This pin joins the rod eye of a snow plow's swing cylinder to the swing frame and carries up to 44 kN, in alternating directions, while the eye turns on it. From the top down it passes through a sleeve 113 mm long, a 64 mm gap holding the 62 mm long eye, and an arm 12 mm thick, all bored 25 mm; the sleeve has an 8 mm cross hole 10 mm below its top. Fitters put it in from above, and it lives in grease and salted slush, 1,000 a year.

Bending governs here, not shear. The arm's middle is 38 mm from the eye's middle, and I take the sleeve's support to be as far away. With the load spread over the 62 mm eye, the moment is 22 kN x (38 - 15.5) mm = 495 Nm. A pin 24.7 mm across has a section modulus of 1,480 mm³, so it sees 335 MPa. Plain structural steel would be close to its yield, so I use 42CrMo4, hardened.

The pin is turned, drilled, hardened, ground and zinc plated. Within four hours of plating it is baked for a day at about 200 °C, because hydrogen from the bath can make hardened steel crack under load. The hard, ground surface also suits the turning eye. Its 0.3 mm of play lets it slide through three separate bores.

Sleeve, gap and arm add up to 189 mm. At 194 mm long the pin is level with the sleeve's top and comes 5 mm out below the arm, so the arm bears on its full diameter. Chamfers of 2 mm help it find each bore. An 8 mm cross hole, 10 mm from the top, takes a spring pin through the sleeve.

The model, in CadQuery:

```python
"""Rod pin."""

import cadquery as cq

GAP = 0.3  # play of a pin in holes drilled in line after welding, and of a round part in its cut seat
CROSS_PIN_D = 8
PIN_SLEEVE_TOP = 670
PIN_CROSS = 10
CYLINDER_Z = 525
PIN_D = 25
EYE_L = 62
LUG_T = 12
LUG_GAP = EYE_L + 2
LUG_Z = CYLINDER_Z - LUG_GAP / 2 - LUG_T
ROD_PIN_L = PIN_SLEEVE_TOP - LUG_Z + 5


def cross_drilled(blank, diameter, *heights):
    """A round piece with holes along x."""
    holes = (
        cq.Workplane("YZ")
        .pushPoints([(0, z) for z in heights])
        .circle(diameter / 2)
        .extrude(50, both=True)
    )
    return blank.cut(holes)


def pin(diameter, bottom, top):
    return (
        cq.Workplane("XY", origin=(0, 0, bottom))
        .circle(diameter / 2)
        .extrude(top - bottom)
        .faces("<Z or >Z")
        .edges()
        .chamfer(2)
    )


result = cross_drilled(pin(PIN_D - GAP, -ROD_PIN_L, 0), CROSS_PIN_D, -PIN_CROSS)
```
